- The bearing of a trombone's thumb lever. It rocks about 20° on a fixed pin, 2.97 mm in diameter.
- Datum: the inner face of one cheek of the saddle that holds the pin. The other cheek is 17 mm away, and the saddle's floor is 5.5 mm from the pin's axis.
- The lever is a 5 mm steel rod. It crosses square to the pin, 7.3 mm from the pin's axis on the saddle's open side and 3.6 mm from the datum.
- A torsion spring sits round the pin from 7.2 to 16.8 mm, 6.8 mm inside at rest and 6.7 mm with the lever pressed.
- Worst load, a 60 N thumb: about 125 N across the pin, and 5 N·m twisting the rod about its own length.
- 150 a year.

The 5 N·m twist is the hard part, since it tries to tip the hub on its pin. I use all the room between the cheeks: 16.8 mm long, with 0.1 mm free at each end. The end forces on the pin are then about 300 N. A bearing only as wide as the 7 mm lug would more than double them.

The rod lies in a half-round seat, 5.1 mm across and 9 mm long, and is brazed there. Some 70 mm² of braze at 2.5 mm radius carries the twist at about 28 MPa. The lug is rounded to 4.5 mm about the pin, which clears the saddle's floor by 1 mm.

The rest of the hub is a 6 mm collar that carries the spring. Even pressed, the coil has 0.7 mm to spare and can't bind.

It is turned from nickel silver and reamed to 3 mm, then the lug and seat are milled from the larger diameter.

CAD program (CadQuery, mm):

```python
"""Hub. The origin is on the pin's axis at the middle of the lug, 3.6 mm from the datum.
Z runs along the pin, away from the datum, and the lever lies toward -X."""

import cadquery as cq

SOLDER = 0.1
SADDLE_GAP = 17
PIVOT_D, HUB_D, LUG_WIDTH, LUG_THICK = 3, 6, 9, 7
HUB_LENGTH = SADDLE_GAP - 0.2
LEVER_D = 5
LEVER_DROP = 7.3

lug = (
    cq.Workplane("XY")
    .circle(LUG_WIDTH / 2)
    .extrude(LUG_THICK / 2, both=True)
    .union(
        cq.Workplane("XY")
        .box(LEVER_DROP, LUG_WIDTH, LUG_THICK)
        .translate((-LEVER_DROP / 2, 0, 0))
    )
)

boss = cq.Workplane("XY").circle(HUB_D / 2).extrude(HUB_LENGTH - LUG_THICK / 2)

bore = (
    cq.Workplane("XY", origin=(0, 0, -LUG_THICK))
    .circle(PIVOT_D / 2)
    .extrude(HUB_LENGTH + LUG_THICK)
)

# the lever is brazed into a half-round seat
seat = (
    cq.Workplane("XZ", origin=(-LEVER_DROP, 0, 0))
    .circle((LEVER_D + SOLDER) / 2)
    .extrude(LUG_WIDTH / 2, both=True)
)

result = lug.union(boss).cut(bore).cut(seat)
```
